- Purpose: seals the lead of a small servo where it leaves the case, and keeps it from kinking there.
- Datum: the case's end face, x outward, centred on the lead.
- Opening in the case: round-ended, 5.4 × 2.6 mm, through an aluminium wall 1.95 mm thick in the middle. The wall's inner face curves, so it is 2.05 mm thick at the opening's ends and 2.14 mm thick 0.3 mm beyond them.
- Lead: a ribbon of three wires, each 1.3 mm across, at 1.35 mm pitch.
- It is pushed in from outside by hand and must stay put when the lead is tugged.
- Inside, there is room for about 3.5 mm behind the end face.
- Outside, up to 7 mm of length is free.
- Rain, splashes and some oil.
- 6,000 wanted each year.

NBR stands oil and water and is soft enough to snap in, so the grommet is moulded in one piece. A single blade in the mould forms the passage for all three wires: holes of 1.2 mm joined by 0.4 mm slots. Each hole grips its 1.3 mm wire.

The neck is 0.2 mm smaller than the window all round. One bead on it, 1 mm behind the face, stands 0.2 mm over the window's edge and does the sealing. The free space beside the bead gives the rubber somewhere to bulge.

Behind the wall a barb stands 0.3 mm over the edge. It tapers inwards to go in easily and has a square shoulder against pulling out. The neck is 2.15 mm long, so the barb just clears the wall at its sides too, where the wall is 2.14 mm thick.

Outside, a 7 × 3.8 mm collar covers the window. A tapering sleeve carries on to 5.6 mm and spreads the bend in the wires.

The model, in build123d:

```python
"""Grommet. The origin lies on the case's end face, in the middle of the lead."""

from build123d import *

WIRE_PITCH = 1.35
GROMMET_ROOT, GROMMET_SLEEVE, GROMMET_TIP, GROMMET_MOUTH = (7, 3.8), (6.7, 3.5), (6.2, 3.2), (4.6, 1.7, 0.3)
GROMMET_COLLAR, GROMMET_L, GROMMET_R, GROMMET_EDGE_R, GROMMET_SEAM = 1.6, 5.6, 0.6, 0.3, (0.2, 0.1)
WIRE_HOLE_D, WIRE_WEB = 1.2, 0.4  # the grommet grips each wire of the ribbon
WINDOW_W, WINDOW_H = 5.4, 2.6
NECK_L, NECK_PLAY = 2.15, 0.2  # the play is room for the bead to bulge: 88% fill
BEAD_X, BEAD_FOOT, BEAD_CREST, BEAD_OVER = 1, 0.7, 0.2, 0.2  # the window squeezes the rubber round the wires by 28%
BARB_L, BARB_LAND, BARB_OVER = 1.1, 0.3, 0.3


def level(z):
    return Plane.XY.offset(z)


def window_outline(grow=0):
    with BuildSketch() as outline:
        SlotOverall(WINDOW_W + 2 * grow, WINDOW_H + 2 * grow)
    return outline.sketch


def lead_section():
    with BuildSketch() as section:
        with GridLocations(WIRE_PITCH, 0, 3, 1):
            Circle(WIRE_HOLE_D / 2)
        Rectangle(2 * WIRE_PITCH, WIRE_WEB)
    return section.sketch


with BuildPart() as seam:  # the mould's parting line, along both sides
    with BuildSketch(level(-GROMMET_SEAM[0] / 2)):
        side = [(GROMMET_COLLAR, GROMMET_SLEEVE[0] / 2 + GROMMET_SEAM[1]), (GROMMET_L - GROMMET_EDGE_R, GROMMET_TIP[0] / 2 + GROMMET_SEAM[1])]
        Polygon(*[(x, -y) for x, y in side], *side[::-1], align=None)
    extrude(amount=GROMMET_SEAM[0])
with BuildPart() as grommet:
    with BuildSketch(Plane.YZ):
        RectangleRounded(*GROMMET_ROOT, GROMMET_R)
    extrude(amount=GROMMET_COLLAR)
    for x, size in ((GROMMET_COLLAR, GROMMET_SLEEVE), (GROMMET_L, GROMMET_TIP)):
        with BuildSketch(Plane.YZ.offset(x)):
            RectangleRounded(*size, GROMMET_R)
    loft()
    fillet(grommet.faces().sort_by(Axis.X)[-1].edges(), GROMMET_EDGE_R)
    add(seam.part)
    with BuildSketch(Plane.YZ.offset(GROMMET_L)):
        RectangleRounded(*GROMMET_MOUTH[:2], GROMMET_R)
    extrude(amount=-GROMMET_MOUTH[2], mode=Mode.SUBTRACT)

    # Neck with its sealing bead, and the barb behind the wall
    neck = [(0, -NECK_PLAY), (BEAD_X - BEAD_FOOT / 2, -NECK_PLAY), (BEAD_X - BEAD_CREST / 2, BEAD_OVER), (BEAD_X + BEAD_CREST / 2, BEAD_OVER),
            (BEAD_X + BEAD_FOOT / 2, -NECK_PLAY), (NECK_L, -NECK_PLAY)]
    barb = [(NECK_L, BARB_OVER), (NECK_L + BARB_LAND, BARB_OVER), (NECK_L + BARB_L, -NECK_PLAY)]
    for sections in (neck, barb):
        for depth, grow in sections:
            with BuildSketch(Plane.YZ.offset(-depth)):
                add(window_outline(grow))
        loft(ruled=True)
    extrude(Plane.YZ * lead_section(), amount=GROMMET_L, both=True, mode=Mode.SUBTRACT)

result = grommet.part
```
